A bracket holds the upright pin on which a lander's leg swings, and ties it to the body. Datum: the pin's axis at the leg link's mid-height; x outward, y across, z up; mm.

- Body: flat face at x −35, M8 threads at y ±32, z ±55, with 12 mm hollow dowels standing out 4.5 to 5 at two opposite corners.
- Link: carries bearing flanges 32 across, outer faces at z ±24. It swings 45° each way, and its flats must then stop against the bracket at x −24.
- Pin, dropped in from above: shank 16, down to z −29; head 31 across with two flats 26 apart facing ±y, from z 24 to 36.5. It must not turn.
- An M10 countersunk screw from below pulls the pin down with 27 kN. That force must clamp the link, not bend the bracket.
- Load: 950 N upward at x 527, and 43 N m about the pin.
- Four a year.

The load makes 950 × 0.527 = 500 N m at the pin. The two ears react it as a pair of forces about 57 mm apart, 8.8 kN each, so I mill the bracket from 7075-T6 with ears about 13 mm thick and 4 mm radii at their roots.

The seat for the pin's head goes right through the upper ear and copies its flats. The head therefore lands on the bearing flange and not on the ear, and the flats keep it from turning. The clamp force runs from flange to flange into the lower ear, and the upper ear is not squeezed; it stands 0.2 mm clear of the flange. The lower ear has a 16 mm pilot hole, 6 deep, and a countersink for the screw.

The back plate is 11 mm thick, and its front face is the swing stop. At the body face the moment is 534 N m, or 2.4 kN in each of the two lower M8 screws.

The model, in build123d:

```python
"""Hip fork."""

from functools import cache
from build123d import *

CLEAR = {4: 4.5, 5: 5.5, 6: 6.6, 8: 9, 10: 10.5}
SINK = {d: 2.24 * d for d in (5, 8, 10)}
LEAD_IN = 0.5
PIN_D = 16
CLAMP = 10
PIN_HEAD = 31
HEAD_FLATS = 26
HEAD_CORNER = 5.5
EAR_GAP = 0.2
RING_D = 12
RING_SEAT = 5.5
FORK_BACK, FORK_FRONT, FORK_WIDE, FORK_WAIST, FORK_NOSE, FORK_ROOT = 35, 24, 62, 22, 5, 4
EAR_IN, EAR_OUT, EAR_PILOT = 24, 37, 6
HIP_BOLT = (32, 55)
HIP_LUG_R = 14


def at_face(origin, out):
    """A plane on a face, with z out of the metal."""
    return Plane(origin, z_dir=out)


def turned(*points):
    """A solid of revolution about z through (radius, z) points."""
    with BuildPart() as part:
        with BuildSketch(Plane.XZ):
            Polygon(*points, align=None)
        revolve(axis=Axis.Z)
    return part.part


HIP_SCREWS = [(side * HIP_BOLT[0], up * HIP_BOLT[1]) for side in (-1, 1) for up in (-1, 1)]
HIP_RINGS = (HIP_SCREWS[0], HIP_SCREWS[3])


def head_section(play=0):
    """A pin's head, or without play its seat: round, with two flats that face along y."""
    with BuildSketch() as section:
        Circle((PIN_HEAD - play) / 2)
        Rectangle(2 * PIN_HEAD, HEAD_FLATS - play, mode=Mode.INTERSECT)
        fillet([v for v in section.vertices() if abs(v.Y) > 1], HEAD_CORNER - play / 2)
    return section.sketch


def head_seat(deep):
    """The seat down from z = 0; one countersink leads the round and the flats in."""
    mouth = PIN_HEAD / 2 + LEAD_IN
    with BuildPart() as seat:
        extrude(head_section(), amount=-deep)
        Cone(0, mouth, mouth, align=(Align.CENTER, Align.CENTER, Align.MAX))
    return seat.part


@cache
def make_hip_fork():
    """About the swing axis; x points out along the leg."""
    seat = head_seat(EAR_OUT)
    with BuildPart() as fork:
        with BuildSketch(Plane.YZ.offset(-FORK_BACK)) as plate:
            Rectangle(FORK_WIDE, 2 * (HIP_BOLT[1] - HIP_LUG_R + 4))
            with Locations(*HIP_SCREWS):
                Circle(HIP_LUG_R)
            fillet([v for v in plate.vertices() if abs(v.Y) < HIP_BOLT[1] and abs(v.X) < FORK_WIDE / 2 + 1 and abs(v.Y) > EAR_OUT], 6)
            with Locations((-FORK_WAIST - 10, 0), (FORK_WAIST + 10, 0)):
                RectangleRounded(20, 2 * (EAR_IN - FORK_ROOT), 9, mode=Mode.SUBTRACT)
        extrude(amount=FORK_BACK - FORK_FRONT)
        for start, end in ((-EAR_OUT, -EAR_IN), (EAR_IN + EAR_GAP, EAR_OUT)):
            with BuildSketch(Plane.XY.offset(start)):
                with Locations((-FORK_NOSE, 0)):
                    Circle(FORK_WIDE / 2)
                    Rectangle(FORK_FRONT, FORK_WIDE, align=(Align.MAX, Align.CENTER))
                split(bisect_by=Plane.YZ.offset(-FORK_FRONT))
            extrude(amount=end - start)
            with BuildSketch(Plane.XZ) as root:
                with Locations((-FORK_FRONT, (start + end) / 2)):
                    Rectangle(FORK_ROOT, end - start + 2 * FORK_ROOT, align=(Align.MIN, Align.CENTER))
                with Locations((FORK_ROOT - FORK_FRONT, start - FORK_ROOT), (FORK_ROOT - FORK_FRONT, end + FORK_ROOT)):
                    Circle(FORK_ROOT, mode=Mode.SUBTRACT)
            extrude(amount=FORK_WIDE / 2, both=True)
        with Locations(*[at_face((-FORK_FRONT, *screw), (1, 0, 0)) for screw in HIP_SCREWS]):
            Hole(CLEAR[8] / 2, FORK_BACK - FORK_FRONT + 1)
        with Locations(*[at_face((-FORK_BACK, *screw), (-1, 0, 0)) for screw in HIP_RINGS]):
            CounterSinkHole(RING_D / 2, RING_D / 2 + LEAD_IN, RING_SEAT, 90)
        with Locations((0, 0, EAR_OUT)):
            add(seat, mode=Mode.SUBTRACT)
        with Locations((0, 0, -EAR_IN)):
            Cylinder(PIN_D / 2, 2 * EAR_PILOT, mode=Mode.SUBTRACT)
        add(Pos(0, 0, -EAR_OUT) * turned((0, 0), (SINK[CLAMP] / 2, 0), (CLEAR[CLAMP] / 2, (SINK[CLAMP] - CLEAR[CLAMP]) / 2), (CLEAR[CLAMP] / 2, 9), (0, 9)), mode=Mode.SUBTRACT)
    return fork.part


result = make_hip_fork()
```
